Five mains-side power devices in a server supply lose 20 W together and need cooling by the fan's air, which flows lengthwise. Millimetres: x from the case's left side, y from this part's front end, z from the board's top.
- Devices stand in a row, their backs on a 0.2 pad against the face x18.8; they reach x23.7 and z22.7.
- M3 screws at z19.25, y17.5, 34.5, 45.5, 56.5 and 67.5.
- Device solder pads lie near the face's foot.
- Two 1.5 solder pins into the board at x15.8, y4 and y52; 5.2 of each is above the board.
- Room: insulated left wall x1.2, roof film z32, a capacitor from x27, length 75.
- The part is live at up to 400 V: keep 2 from earthed steel (wall x0.8, roof z32.3; under the roof a flange to x9, down to z31.5, and at x4.7, y34 a screw bush 5.5 wide, down to z28.7, with its screw's tip at z28.1).
- 100,000 a year.

Air flowing lengthwise suits an extrusion: one section in 6063-T6, sawn to 73, then drilled and tapped.

A 4.5 thick spine backs the devices. Fins 1.1 thick with 2.2 gaps reach 11 toward the wall, ending 2.5 from the steel; the top one reaches only 4.1, to stay 2.7 from the earthed screw bush. The top two also run the other way, as a hood above the devices, using space that is otherwise empty and stopping at x 26.3, short of the capacitor. The surface is about 190 cm². At an assumed 30 W/m²K, 20 W warms it 20 / (0.019 × 30) = 35 K above the air.

One gap is 3.3 instead of 2.2, level with the screws. Drill and tap run out through the spine into this gap without cutting a fin.

The spine's foot steps back 1.2 over its lowest 2.5, to keep distance from the devices' solder pads. Two holes 5.7 deep in the underside take the pressed-in solder pins.

CAD program (CadQuery, mm):

```python
"""Heat sink. 190 cm2 for 20 W, in a clear lane from grille to fan. It is live: it lies on the minus of the 400 V bus.
Here y counts from the case's front, so this part's front end lies at y 33."""

import cadquery as cq

DEVICE_PAD_T = 0.2
BOARD_T = 1.6
SINK_X, SINK_Y, SINK_SPINE, FIN, FIN_GAP, FINS = (3.3, 18.8), (33, 106), 4.5, 1.1, 2.2, 9
HOOD_X, SINK_STEP, SINK_PIN_L = (10.2, 26.3), 1.2, 8
FINS_Z = [n * (FIN + FIN_GAP) + FIN * (n > 5) for n in range(FINS)]  # one wider gap lets drill and tap run out
TAB_HOLE_Z = (FINS_Z[5] + FIN + FINS_Z[6]) / 2
SEAT_X = SINK_X[1] + DEVICE_PAD_T
ROW_X = SEAT_X + 2.9
PITCH = 2.54


def row(pitch, count):
    return [(0, (n - (count - 1) / 2) * pitch) for n in range(count)]


STAGGERED = [(0, -PITCH), (1.5 * PITCH, 0), (0, PITCH)]  # the drain lead is cranked forward: 2.9 of creepage between the pads
MOUNTED = {
    "HS1": (15.8, 61, 1.5, row(48, 2)),
    "D1": (ROW_X, 50.5, 1.1, row(-2 * PITCH, 4)),
    "Q1": (ROW_X, 67.5, 0.8, STAGGERED),
    "D2": (ROW_X, 78.5, 0.8, row(2 * PITCH, 2)),
    "Q2": (ROW_X, 89.5, 0.8, STAGGERED),
    "Q3": (ROW_X, 100.5, 0.8, STAGGERED),
}
TAIL = BOARD_T + 1.2
ON_SINK = ("D1", "Q1", "D2", "Q2", "Q3")


def span(x0, x1, z0, z1):
    """A bar along the whole sink, by the edges of its section."""
    return (
        cq.Workplane("XZ", origin=(0, SINK_Y[1], 0))
        .center((x0 + x1) / 2, (z0 + z1) / 2)
        .rect(x1 - x0, z1 - z0)
        .extrude(SINK_Y[1] - SINK_Y[0])
    )


TAB_HOLES = [(MOUNTED[ref][1], TAB_HOLE_Z) for ref in ON_SINK]


def sink_profile():
    """Fins toward the wall, and two more as a hood over the devices. The foot steps back from the devices' pads."""
    *low, wide, top = FINS_Z
    profile = span(SINK_X[1] - SINK_SPINE, SINK_X[1], 0, top)
    for z in low:
        profile = profile.union(span(*SINK_X, z, z + FIN))
    return (
        profile
        .union(span(SINK_X[0], HOOD_X[1], wide, wide + FIN))
        .union(span(*HOOD_X, top, top + FIN))
        .cut(span(SINK_X[1] - SINK_STEP, SINK_X[1], 0, 2.5))
        .edges("|Y")
        .fillet(0.5)
    )


def sink_pins():
    x, y, _, pins = MOUNTED["HS1"]
    return [(x + u, y + v) for u, v in pins]


tab_holes = (
    cq.Workplane("YZ", origin=(SINK_X[1], 0, 0))
    .pushPoints(TAB_HOLES)
    .circle(1.5)
    .extrude(-(SINK_SPINE + 1.5))
)
pin_holes = (
    cq.Workplane("XY")
    .pushPoints(sink_pins())
    .circle(MOUNTED["HS1"][2] / 2)
    .extrude(SINK_PIN_L - TAIL + 0.5)
)

result = sink_profile().cut(tab_holes).cut(pin_holes)
```
